- Tub of a rolling shopping basket: at least 40 litres, 30 kg, draining, see-through, holding back goods 15 mm thick. Ten nest within 1.2 m, handles folded.
- Datum: floor under the middle; x forward, y sideways, z up, in mm.
- Towing handle: 13.6 pegs at x 169, z 412.5, ending at y ±155. Arms 14 wide, 22 deep, inner faces y ±164, reach 441.5. Folds back level; rests raised at 38°, pressing each stop with 275 N, 31 from the pivot.
- Two carry handles: 13.6 pegs at x ±79, z 385.5, ending at y ±154. Inner faces y ±180, reach 223, grip 15 deep. They fold outward.
- Rear wheels: 50 x 18, hubs 24 long, at x −168, y ±109; 6 mm axles clipped at y ±68.
- Castors: plates at x 162, y ±90, z 42; four 3.9 x 16 screws, 24 x 30 apart; swing radius 28.
- 50,000 a year.

One PP injection moulding carries everything, with a 2.5 mm wall. The sides lean 4° and the ends 6°, and rib feet at z 357 land on the 425 mm collar below. Baskets therefore stack at 68 mm, with 2.3 mm clear between the long walls.

The rim is hollow from below. Its ledge holds the folded towing handle and its lip the carry handles. Sloping shoulders ahead of the towing pivots form the stops, crowned where the arms bear. Pads thicken the wall to about 4.6 mm at the towing pegs and 4.1 mm at the carry pegs.

The floor rises over the castors, whose screws enter blind bosses 17 mm deep. Each axle sits in two cheeks 3.5 mm thick, 28 mm apart over their outer faces, with 5.9 mm holes that grip it. Wall slots 10.5 mm wide show the goods and hold them in. Below, an apron and a rib grid stiffen the floor between its drain slots.

CAD program (build123d, mm):

```python
"""Body."""

from math import acos, asin, cos, degrees, radians, tan
from build123d import *

WALL, DRAFT, RIB_DRAFT = 2.5, 1, 0.6
TUB, COLLAR, SKIRT, LIP = (251, 155, 58), (257.5, 162, 65), (280.5, 178, 84), (290, 185, 91)
SIDE_TAPER, END_TAPER, END_BOW = 4, 6, 600
FLOOR_Z = 36  # above the ground
FLOOR_R, DECK_Z, RAMP_X, RAMP_R = 12, 59, (52, 130), 60
STEP, STEP_Z, PANEL_W, PANEL_Z, PANEL_R = 2, 211, 166, 158, 5
LIP_Z, LEDGE_Z, RIM_Z, LIP_CHAMFER, EDGE_R = 370, 398, 425, 0.8, 2
SHOULDER_SLOPE, SHOULDER_R, PAD_W, PAD_R = 47, 5, 27, 11
STOP_LEVER, CROWN_R = 31, 20  # each shoulder is crowned where the raised arm bears on it
NOTCH_W, NOTCH_Z, NOTCH_SLOPE, NOTCH_R, NOTCH_LEDGE_R = 180, 386, 40, (20, 40), 5
SLOT_W, SLOT_L, SLOT_PITCH, SIDE_SLOTS, SLOT_BEVEL = 10.5, 53, 19, 18, 0.7
END_SLOTS = 9  # in each row of an end wall, square-edged
SLOT_ROWS = [(336, 9), (259.5, 3), (176, 4), (105, 8)]
FLAT_SLOT, FLAT_SLOT_PITCH, FLAT_SLOT_Z = (57, 8, 3), 105, 143
DRAIN, DRAINS, REAR_DRAINS = (30, 8), (6, 6), 4  # length and width of a slot, slots along and across, slots in the rear row
RIB, APRON_T, SPRUE_D = 1.3, 1.6, 4  # at their tips
RIM_RIBS_X, RIM_RIBS_Y, RIM_RIBS_Z = (0, 62, 96, 153, 202), (0, 56, 112), 378  # they flank the pivots and back the shoulders
GRID_X, GRID_Y, GRID_Z, GUSSET = 50, 30, 26, 22
NEST_X, NEST_Y, NEST_Z, APRON_INSET = 189, 160, 357, 12
PULL_X, PULL_Z, PULL_ANGLE = 169, 412.5, 38
PULL_IN = (428, 164, 67)
PULL_H = 22
CARRY_X, CARRY_Z = 79, 385.5
CARRY_IN = (205.5, 180, 86)
PEG_HOLE = 14
END_PLAY = 0.5
WHEEL_X = -168
WHEEL_Y = 109
WHEEL_D = 50
WELL_R = 28
HUB_L = 24
AXLE_SEAT = 5.9  # both cheeks grip the axle's knurl, so that only the wheel turns
HOUSING_W, HOUSING_L, HOUSING_Z, CHEEK = 20, 28, 17, 3.5
CASTOR_X = 162
CASTOR_Y = 90
CASTOR_H = 42
PLATE_HOLES = (24, 30)
PILOT_D = 3
BOSS_D = 8


def slope(angle):
    return tan(radians(angle))


def both_sides(values):
    return sorted({s * v for v in values for s in SIDES})


SIDES, FAR = (-1, 1), 400
ABOVE = (Align.CENTER, Align.CENTER, Align.MIN)
AXLE_Z = WHEEL_D / 2
CHEEK_Y = WHEEL_Y - HUB_L / 2 - END_PLAY
SCREWS = [(CASTOR_X + i * PLATE_HOLES[0] / 2, s * CASTOR_Y + j * PLATE_HOLES[1] / 2) for s in SIDES for i in SIDES for j in SIDES]
PIVOTS = [(PULL_X, PULL_Z), (-CARRY_X, CARRY_Z), (CARRY_X, CARRY_Z)]
PULL_AT = Location((PULL_X, 0, PULL_Z), (0, -PULL_ANGLE, 0))
CROWN = (PULL_AT * Pos(STOP_LEVER, 0, -PULL_H / 2 - CROWN_R)).position


def outline(half_l, half_w, r, inset=0):
    """Straight sides, bowed ends and round corners."""
    half_l, half_w, r, bow = (size - inset for size in (half_l, half_w, r, END_BOW))
    x = half_l - bow * (1 - cos(asin(half_w / bow)))
    with BuildSketch() as plan:
        with BuildLine():
            for s in SIDES:
                Line((-x, s * half_w), (x, s * half_w))
                ThreePointArc((s * x, -half_w), (s * half_l, 0), (s * x, half_w))
        make_face()
        fillet(plan.vertices(), r)
    return plan.sketch


def tub_outline(z, inset):
    end, side = ((RIM_Z - z) * slope(taper) for taper in (END_TAPER, SIDE_TAPER))
    return outline(TUB[0] - end, TUB[1] - side, TUB[2] - side, inset)


def drafted(plan, z0, z1, angle):
    """A prism that narrows upward from its plan at z0."""
    with BuildPart() as prism:
        extrude(Pos(Z=z0) * plan, z1 - z0)
        draft(prism.faces().filter_by(Axis.Z, reverse=True), Plane.XY.offset(z0), angle)
    return prism.part


def ribs(z0, z1, xs, ys, tip=RIB):
    """Upright ribs across and along the basket, with their tips at z0."""
    root = tip / 2 + (z1 - z0) * slope(RIB_DRAFT)
    planes = [Plane.XZ.shift_origin((x, 0, 0)) for x in xs] + [Plane.YZ.shift_origin((0, y, 0)) for y in ys]
    with BuildPart() as grid:
        with BuildSketch(*planes):
            Polygon((-tip / 2, z0), (tip / 2, z0), (root, z1), (-root, z1), align=None)
        extrude(amount=FAR, both=True)
    return grid.part


def ramp(low, high):
    """The room under a floor that rises over the castors."""
    with BuildPart() as room:
        with BuildSketch(Plane.XZ) as side:
            Polygon((-FAR, 0), (FAR, 0), (FAR, high), (RAMP_X[1], high), (RAMP_X[0], low), (-FAR, low), align=None)
            fillet(side.vertices().sort_by(Axis.X)[2:4], RAMP_R)
        extrude(amount=FAR, both=True)
    return room.part


def wells(inset):
    """Arches for the rear wheels, open to the sides."""
    with BuildPart() as room:
        for s in SIDES:
            cheek = Plane((WHEEL_X, s * (CHEEK_Y + END_PLAY - inset), AXLE_Z), (0, -s * slope(DRAFT), -1), (0, s, -slope(DRAFT)))
            with BuildSketch(cheek):
                Circle(WELL_R + inset)
            extrude(amount=2 * WELL_R, dir=(0, s, 0))
    return room.part


def notch(inset):
    """Finger notch across the rear of the rim."""
    top, low = RIM_Z - inset, NOTCH_Z - inset
    wide = NOTCH_W / 2 + inset * slope(NOTCH_SLOPE / 2)
    narrow = wide - (top - low) / slope(NOTCH_SLOPE)
    with BuildPart() as room:
        with BuildSketch(Plane.YZ) as end:
            Polygon((-FAR, top), (-wide, top), (-narrow, low), (narrow, low), (wide, top), (FAR, top), (0, 2 * top), align=None)
            fillet(end.vertices().group_by(Axis.Y)[1].sort_by(Axis.X)[1:3], NOTCH_R[0] - inset)
            fillet(end.vertices().group_by(Axis.Y)[0], NOTCH_R[1] + inset)
        extrude(amount=-FAR)
    return room.part


def over_ledge(inset):
    """The room over the ledge, and over the shoulders that rise from it to the front rim."""
    top, ledge = RIM_Z - inset, LEDGE_Z - inset
    turn = degrees(acos((RIM_Z - SHOULDER_R - CROWN.Z) / (CROWN_R - SHOULDER_R)))
    with BuildPart() as room:
        with BuildSketch(Plane.XZ) as side:
            with BuildLine():
                crown = CenterArc((CROWN.X, CROWN.Z), CROWN_R - inset, 90 + SHOULDER_SLOPE, turn - SHOULDER_SLOPE)
                crest = JernArc(crown @ 1, crown % 1, SHOULDER_R - inset, -turn)
                foot = (crown @ 0).X - ((crown @ 0).Y - ledge) / slope(SHOULDER_SLOPE)
                Polyline(crown @ 0, (foot, ledge), (-FAR, ledge), (-FAR, 2 * top), (FAR, top), crest @ 1)
            make_face()
            fillet(side.vertices().sort_by(Axis.X)[2], EDGE_R + inset)
        extrude(amount=FAR, both=True)
    return room.part


def long_wall(side, z, inset):
    """The leaning plane of a long wall, with its origin at height z."""
    y = TUB[1] - inset - (RIM_Z - z) * slope(SIDE_TAPER)
    return Plane((0, side * y, z), (-side, 0, 0), (0, side, -slope(SIDE_TAPER)))


def bevelled(slot):
    """The room of a slot in a long wall: drafted for its slide, with a bevel round its outer edge."""
    with BuildPart() as room:
        extrude(slot, 2 * SLOT_BEVEL, taper=-45)
        extrude(slot, -WALL, taper=SIDE_TAPER + DRAFT)
    return Pos(Z=-SLOT_BEVEL) * room.part


def tub(inset, top):
    """The solid tub, or with an inset the room inside it."""
    step_z = STEP_Z + inset / 2
    levels = [(0, STEP), (step_z - STEP / 2, STEP), (step_z + STEP / 2, 0), (top, 0)]
    with BuildPart() as form:
        loft([Pos(Z=z) * tub_outline(z, inset + step) for z, step in levels], ruled=True)
        add(ramp(FLOOR_Z + inset, DECK_Z + inset), mode=Mode.SUBTRACT)
        floor_edges = form.edges().filter_by_position(Axis.Z, 0, DECK_Z + FLOOR_R)
        fillet(floor_edges.filter_by(Axis.Y, reverse=True), FLOOR_R - inset)
        half, low, high = (PANEL_W - inset) / 2, inset / 2, step_z + STEP - PANEL_Z
        for s in SIDES:  # label panels: the upper wall runs on below the step, which rounds into their sides
            with BuildSketch(long_wall(s, PANEL_Z, inset)) as panel:
                Polygon((-half, low), (half, low), (half, high), (1.5 * half, high), (0, 2 * high), (-1.5 * half, high), (-half, high), align=None)
                fillet(panel.vertices().filter_by_position(Axis.X, -half - 1, half + 1).sort_by(Axis.Y)[:4], PANEL_R)
            extrude(amount=-2 * STEP, taper=-45)
    return form.part


def rim(inset):
    """Skirt, ledge, shoulders and collar as one solid, or with an inset the hollow under them."""
    top, ledge = RIM_Z - inset, LEDGE_Z - inset
    with BuildPart() as form:
        for plan in (SKIRT, COLLAR):
            with BuildPart() as tier:
                add(drafted(outline(*plan, inset), LIP_Z, top, DRAFT))
                add(notch(inset), mode=Mode.SUBTRACT)
                if plan is SKIRT:
                    add(over_ledge(inset), mode=Mode.SUBTRACT)
                    fillet(tier.edges().filter_by(Axis.X).filter_by_position(Axis.Z, ledge - 0.1, ledge + 0.1).sort_by(Axis.Y)[1:3], NOTCH_LEDGE_R - inset)
                fillet(tier.edges().group_by(Axis.Z)[-1].sort_by(Axis.X)[-1], EDGE_R - inset / 2)
    return form.part


def rim_shell():
    """The rim with its lip, pivot pads and holes, hollow and ribbed from below."""
    pads = [(PULL_IN[1], LEDGE_Z - 1, RIM_Z)] + 2 * [(CARRY_IN[1], LIP_Z, LEDGE_Z)]
    nest_ribs = ribs(NEST_Z, RIM_Z, [-NEST_X, NEST_X], [])
    with BuildPart() as shell:
        extrude(Pos(Z=LIP_Z) * outline(*LIP), WALL)
        chamfer(shell.edges().group_by(Axis.Z)[-1], LIP_CHAMFER)
        for (x, _), (y, z0, z1) in zip(PIVOTS, pads):
            with BuildPart() as pad:
                with BuildSketch(Pos(x, 0, z0)):
                    Rectangle(PAD_W, 2 * (y - END_PLAY))
                extrude(amount=z1 - WALL - z0, taper=RIB_DRAFT)
                fillet(pad.edges().filter_by(Axis.Y).group_by(Axis.Z)[-1], PAD_R)
        add(rim(0))
        add(rim(WALL) - ribs(RIM_RIBS_Z, RIM_Z, both_sides(RIM_RIBS_X), both_sides(RIM_RIBS_Y)) - nest_ribs, mode=Mode.SUBTRACT)
        with BuildSketch(Plane.XZ), Locations(PIVOTS):
            Circle(PEG_HOLE / 2)
        extrude(amount=FAR, both=True, mode=Mode.SUBTRACT)
        with BuildPart():  # the feet of the nesting ribs land on the collar of the basket below
            with BuildSketch(Plane.YZ):
                y, z = SKIRT[1] - WALL / 2, LIP_Z + WALL
                Polygon((-NEST_Y, NEST_Z), (NEST_Y, NEST_Z), (y, z), (-y, z), align=None)
            extrude(amount=FAR, both=True)
            add(nest_ribs, mode=Mode.INTERSECT)
    return shell.part


def underside():
    """The apron under the floor, and all that stands inside it."""
    top = DECK_Z + WALL / 2
    housings = [(WHEEL_X, s * (CHEEK_Y - HOUSING_L / 2)) for s in SIDES]
    xs, ys = ([pitch * (i - cells / 2) for i in range(cells + 1)] for pitch, cells in zip((GRID_X, GRID_Y), DRAINS))
    (rear, front), boss_ys = (sorted(set(places)) for places in zip(*SCREWS))  # each castor boss stands on a crossing
    grid = ribs(GRID_Z, top, xs + [front], ys) + ribs(GRID_Z, top, [], boss_ys).moved(Pos(X=FAR + rear))
    with BuildPart() as base:
        add(drafted(tub_outline(FLOOR_Z, STEP + APRON_INSET), GRID_Z, top, -RIB_DRAFT))
        add(drafted(tub_outline(FLOOR_Z, STEP + APRON_INSET + APRON_T), GRID_Z, top, RIB_DRAFT) - grid, mode=Mode.SUBTRACT)
        add(ramp(GRID_Z, CASTOR_H), mode=Mode.SUBTRACT)
        for d, z, taper, mode in ((BOSS_D, top, -RIB_DRAFT, Mode.ADD), (PILOT_D, DECK_Z, RIB_DRAFT, Mode.SUBTRACT)):  # castor bosses
            with BuildSketch(Plane.XY.offset(CASTOR_H)), Locations(SCREWS):
                Circle(d / 2)
            extrude(amount=z - CASTOR_H, taper=taper, mode=mode)
        with BuildSketch(Plane.XY.offset(HOUSING_Z)):  # sprue stub and axle housings
            Circle(SPRUE_D / 2)
            with Locations(housings):
                RectangleRounded(HOUSING_W, HOUSING_L, CHEEK)
        extrude(amount=FLOOR_Z + WALL / 2 - HOUSING_Z, taper=-RIB_DRAFT)
        with BuildPart():  # gussets brace the stub
            add(ribs(HOUSING_Z, top, [0], [0], APRON_T))
            with Locations((0, 0, HOUSING_Z)):
                Cone(SPRUE_D, GUSSET, FLOOR_Z + WALL / 2 - HOUSING_Z, align=ABOVE, mode=Mode.INTERSECT)
        with BuildSketch(Plane.XY.offset(HOUSING_Z)), Locations(housings):
            RectangleRounded(HOUSING_W - 2 * APRON_T, HOUSING_L - 2 * CHEEK, CHEEK / 2)
        extrude(amount=FLOOR_Z - HOUSING_Z, taper=RIB_DRAFT, mode=Mode.SUBTRACT)
        with Locations([(x, y, AXLE_Z) for x, y in housings]):
            Cylinder(AXLE_SEAT / 2, HOUSING_L + 1, rotation=(90, 0, 0), mode=Mode.SUBTRACT)
    return base.part


def side_slots():
    """All the slots of both long walls."""
    with BuildSketch() as upright:
        SlotOverall(SLOT_L, SLOT_W, rotation=90)
    with BuildSketch() as flat:
        RectangleRounded(*FLAT_SLOT)
    with BuildPart() as slots:
        for z, count in SLOT_ROWS:
            with Locations(long_wall(1, z, STEP if z < STEP_Z else 0)), GridLocations((SIDE_SLOTS - count) * SLOT_PITCH, 0, 2, 1), GridLocations(SLOT_PITCH, 0, count, 1):
                add(bevelled(upright.sketch))
        with Locations(long_wall(1, FLAT_SLOT_Z, STEP)), GridLocations(FLAT_SLOT_PITCH, 0, 2, 1):
            add(bevelled(flat.sketch))
        mirror(about=Plane.XZ)
    return slots.part


with BuildPart() as body:
    add(tub(0, RIM_Z - WALL / 2) - notch(WALL / 2))
    add(underside())
    add(wells(0), mode=Mode.SUBTRACT)
    add(rim_shell())
    add(tub(WALL, RIM_Z + WALL) - wells(WALL), mode=Mode.SUBTRACT)
    fillet(body.edges().group_by(Axis.Z)[-1].sort_by_distance((TUB[0], 0, RIM_Z))[0], EDGE_R)
    add(side_slots(), mode=Mode.SUBTRACT)
    with BuildSketch(Plane.YZ):  # end walls
        with Locations([(0, z) for z, _ in SLOT_ROWS]), GridLocations(SLOT_PITCH, 0, END_SLOTS, 1):
            SlotOverall(SLOT_L, SLOT_W, rotation=90)
    extrude(amount=FAR, both=True, mode=Mode.SUBTRACT)
    with BuildSketch():  # floor, with a last row between the rear wheels
        with GridLocations(GRID_X, GRID_Y, *DRAINS):
            SlotOverall(*DRAIN)
        with Locations((WHEEL_X, 0)), GridLocations(0, GRID_Y, 1, REAR_DRAINS):
            SlotOverall(*DRAIN)
    extrude(amount=STEP_Z, mode=Mode.SUBTRACT)

result = body.part
```
